Each driven wheel of an 18 kg garden robot needs a shaft that takes torque from a gearmotor and keeps the wheel's load off it. All distances run outward from the gearmotor's face. Its 10 mm shaft ends at 20 mm and has a 3 mm parallel key from 3 to 19 mm. Two 12 x 28 x 8 ball bearings sit at 27 to 35 and 46 to 54 mm, and a lip seal for a 12 mm shaft at 57 to 64. A 29 mm pilot round the shaft stands 2 mm proud of the gearmotor's face, and from there to the bearings the bore round the shaft is at least 28 mm.

The wheel's steel hub lies from 66 to 91 mm. Its bore is 12.04 mm round with two flats 9 mm apart, and an M6 screw with a washer presses on its outer face. The tread's middle is at 73 mm. Loads are 12 N m of peak torque and 530 N across the axle when the wheel drops off a kerb. Outside the seal there is wet grass. 60,000 a year.

The 530 N act 23 mm outside the outer bearing's middle: 12.2 N m, or 72 MPa in a 12 mm shaft, and about 94 together with the peak torque. Stainless 303 yields at about 200 MPa, resists wet grass and cuts freely, so I turn it from bar.

The inner end is a 19 mm socket over the motor's shaft. At 12 N m the key presses with 2.4 kN on its side. The keyway ends in a 4 mm cross hole, where the broach's chips can break off. A 16 mm collar rests on the inner bearing and keeps the axle from coming out; inward, toward the gearmotor, it is held by a circlip outside the outer one. Its groove, 11.5 mm across, sees 67 MPa of bending before the notch's effect.

Flats 8.8 mm apart drive the hub, with 0.2 mm of play, while the round centres it. They begin at 66 mm and leave a shoulder there. The axle ends 0.5 mm short of the hub's face, so the M6 screw clamps the hub against that shoulder and not the washer against the axle.

CAD program (build123d, mm):

```python
"""Axle; z runs outward along it, and the gearmotor's face lies at z = 158."""

import math
from build123d import *

def oblong(w, h, r, u=0, v=0):
    """Outlines are lists of corners (u, v, radius); this one is w by h about u, v."""
    return [(u + a * w / 2, v + b * h / 2, r) for a, b in ((1, -1), (1, 1), (-1, 1), (-1, -1))]


SIDES = (1, -1)
DRAFT = math.tan(math.radians(1))
WALL = 3
WHEEL_X = 210
WEB_Z = 36
HUB_Z = 14
HUB_AF = 9
GEARBOX_SHAFT = 10
AXLE_D = 12
AXLE_BEARING = (12, 28, 8, 17.1)
AXLE_BEARINGS_X = (185, 204)
SOCKET_X, SOCKET_D, SOCKET_END, SOCKET_DEEP, COLLAR_D = 161, 19, 181, 18, 16
RUN_OUT, RUN_OUT_D = SOCKET_X + 16.5, 4  # cross hole in which the socket's keyway ends
GROOVE_X = AXLE_BEARINGS_X[1] + AXLE_BEARING[2] + 0.15
AXLE_END, AXLE_TAP, AXLE_CENTRE = WHEEL_X + WEB_Z + WALL - 0.5, 15, 6.8  # it ends short, so that the screw clamps the hub to its shoulder
AXLE_AF = HUB_AF - 0.2  # the round centres the hub, and the flats have room for milling and sintering
KEY = 3
KEYWAY = 6.4
CIRCLIP_GROOVE = 11.5  # groove diameter


def outline(corners, inset=0, z=0):
    """A closed wire through corners, each rounded by its radius, and drawn in by inset."""
    spots = [Vector(c[0], c[1], z) for c in corners]
    hand = math.copysign(1, sum(a.X * b.Y - b.X * a.Y for a, b in zip(spots, spots[1:] + spots[:1])))
    bends = []
    for k, spot in enumerate(spots):
        come, go = (spot - spots[k - 1]).normalized(), (spots[(k + 1) % len(spots)] - spot).normalized()
        turn = math.atan2(come.cross(go).Z, come.dot(go))
        left = Vector(0, 0, 1).cross(come + go).normalized()
        spot = spot + left * (hand * inset / math.cos(turn / 2))
        r = corners[k][2] if len(corners[k]) > 2 else 0
        r = r and max(r - inset * hand * math.copysign(1, turn), 0.2)
        reach = r * abs(math.tan(turn / 2))
        bends.append((spot - come * reach, spot + left * math.copysign(r / math.cos(turn / 2) - r, turn), spot + go * reach))
    edges = []
    for (a, m, b), after in zip(bends, bends[1:] + bends[:1]):
        edges += [Edge.make_three_point_arc(a, m, b)] if (a - b).length > 1e-6 else []
        edges += [Edge.make_line(b, after[0])] if (b - after[0]).length > 1e-6 else []
    return Wire(edges)


def drafted(corners, root, tip, inset=0, lean=DRAFT):
    """A prism along z that has its outline at root and narrows toward tip; a negative lean widens it."""
    return Solid.make_loft([outline(corners, inset, root), outline(corners, inset + lean * abs(tip - root), tip)], ruled=True)


def post(x, y, root, tip, d, lean=DRAFT / 1.5):
    """A round boss or core pin along z, d across at its tip and thicker toward its root."""
    at = Plane((x, y, root), z_dir=(0, 0, tip - root), x_dir=(1, 0, 0))
    return Solid.make_cone(d / 2 + lean * abs(tip - root), d / 2, abs(tip - root), at) if lean else Solid.make_cylinder(d / 2, abs(tip - root), at)


def pin(x, y, z0, z1, d):
    return post(x, y, z0, z1, d, 0)


def section(corners):
    """A face to revolve about z, from corners (r, z)."""
    return Plane.XZ * Face(outline(corners))


r, groove, hub = AXLE_D / 2, GROOVE_X, WHEEL_X + HUB_Z
bore, cone = GEARBOX_SHAFT / 2 + 0.01, SOCKET_X + SOCKET_DEEP + 0.5
with BuildPart() as axle:
    revolve(section([(bore, SOCKET_X), (SOCKET_D / 2 - 0.5, SOCKET_X), (SOCKET_D / 2, SOCKET_X + 0.5), (SOCKET_D / 2, SOCKET_END), (COLLAR_D / 2, SOCKET_END + 1.5), (COLLAR_D / 2, AXLE_BEARINGS_X[0]),
                     (r, AXLE_BEARINGS_X[0]), (r, groove), (CIRCLIP_GROOVE / 2, groove), (CIRCLIP_GROOVE / 2, groove + 1.1), (r, groove + 1.1), (r, AXLE_END - 0.6), (r - 0.6, AXLE_END),
                     (AXLE_CENTRE / 2, AXLE_END), (3, AXLE_END - 0.7), (3, AXLE_END - AXLE_TAP), (2.5, AXLE_END - AXLE_TAP), (2.5, AXLE_END - AXLE_TAP - 3), (0, AXLE_END - AXLE_TAP - 3.9),
                     (0, cone + 1.8), (4.9, cone), (4.9, cone - 0.5), (bore, cone - 0.5)]), Axis.Z)
    with Locations(*((0, s * (AXLE_AF / 2 + 2), hub + 15) for s in SIDES)):
        Box(AXLE_D, 4, 30, mode=Mode.SUBTRACT)
    add([drafted(oblong(KEYWAY, KEY + 0.02, 0, KEYWAY / 2, 0), SOCKET_X, RUN_OUT, 0, 0), Plane.YZ * pin(0, RUN_OUT, 0, 12, RUN_OUT_D)], mode=Mode.SUBTRACT)  # keyway DIN 6885

result = axle.part
```
